A small floor toy is driven by two wheels on a common axle inside a narrow housing. This is the plain one; the other carries the gear. Distances are along the axle from the housing's middle.

- Axle: 2 mm steel, knurled under the wheel; a 2.8 mm collar ends at 3.5 mm.
- Housing wall: acetal, inner face at 9.0 mm. The wheel keeps the axle from wandering.
- Tyre: rubber, 18 mm outside, 13.7 bore, 3.5 wide, centred at 6.6 mm, with a groove 0.4 deep round the middle of its bore.
- A pinion 8.9 mm across turns on the upright middle axis, its underside 2.7 mm above the axle's centre.

The wheel turns at about 200 rpm and passes on up to 16 mN m when the tyre skids. 100,000 a year.

Nylon suits a hub that is pressed on steel and rubs on an acetal wall, and injection moulding gives the whole shape at once.

The hub starts at the axle's collar, so pressing it home puts the tyre at the right track. It ends at 8.9 mm, leaving 0.1 mm to the housing wall, which holds the axle endways. Its diameter is 4.6 mm: the inner end reaches under the pinion and clears it by 2.7 − 2.3 = 0.4 mm. The bore is 1.95 mm for the knurl.

A disc 1.3 mm thick joins the hub to a 14 mm rim. The 13.7 mm tyre is stretched on it by about 2 %, and a bead 0.4 mm high enters the tyre's groove so that it cannot walk off in a skid. The disc begins at 4.85 mm, outside the pinion's 4.45 mm radius. The mould parts round the bead, which then needs no side core.

The part in CadQuery (millimetres):

```python
"""Drive wheel. Its hub stops on the axle's collar, and runs against the housing's wall.

The axle is z, outward; z = 0 is the disc's inner face, 4.85 mm from the housing's middle."""

import cadquery as cq

RIB = 1.3
LEAD = 0.3  # lead-in chamfers
PRESS_BORE = 1.95
GEAR_HUB_D = 4.6
END_FLOAT = 0.1
TYRE_W = 3.5
RIM_D = 14
BEAD_H = 0.4
BEAD_W = 1
DRIVE_TRACK, AXLE_STEP_Y = 13.2, 3.5  # between the middles of the two tyres; from the housing's middle to the end of the axle's collar
CARRIER_Y = 10.5  # the housing's outer face, from its middle
CARRIER_WALL = 1.5


def rim_line(r):
    """Across the rim, over the bead that keeps the tyre on."""
    middle = TYRE_W / 2
    return [(r, middle - BEAD_W), (r + BEAD_H, middle - BEAD_W / 2), (r + BEAD_H, middle + BEAD_W / 2), (r, middle + BEAD_W)]


inside, r, boss, bore = (DRIVE_TRACK - TYRE_W) / 2, RIM_D / 2, GEAR_HUB_D / 2, PRESS_BORE / 2
start, end = AXLE_STEP_Y - inside, CARRIER_Y - CARRIER_WALL - END_FLOAT - inside

profile = [
    (bore + 0.2, start), (boss, start), (boss, 0), (r, 0),
    *rim_line(r),
    (r, TYRE_W - LEAD), (r - LEAD, TYRE_W), (r - 1.3, TYRE_W), (r - 1.35, RIB),
    (boss + 0.05, RIB), (boss, end - 0.5), (boss - 0.5, end),
    (bore, end), (bore, start + 0.2),
]
wheel = cq.Workplane("XZ").polyline(profile).close().revolve(360, (0, 0), (0, 1))

result = wheel
```
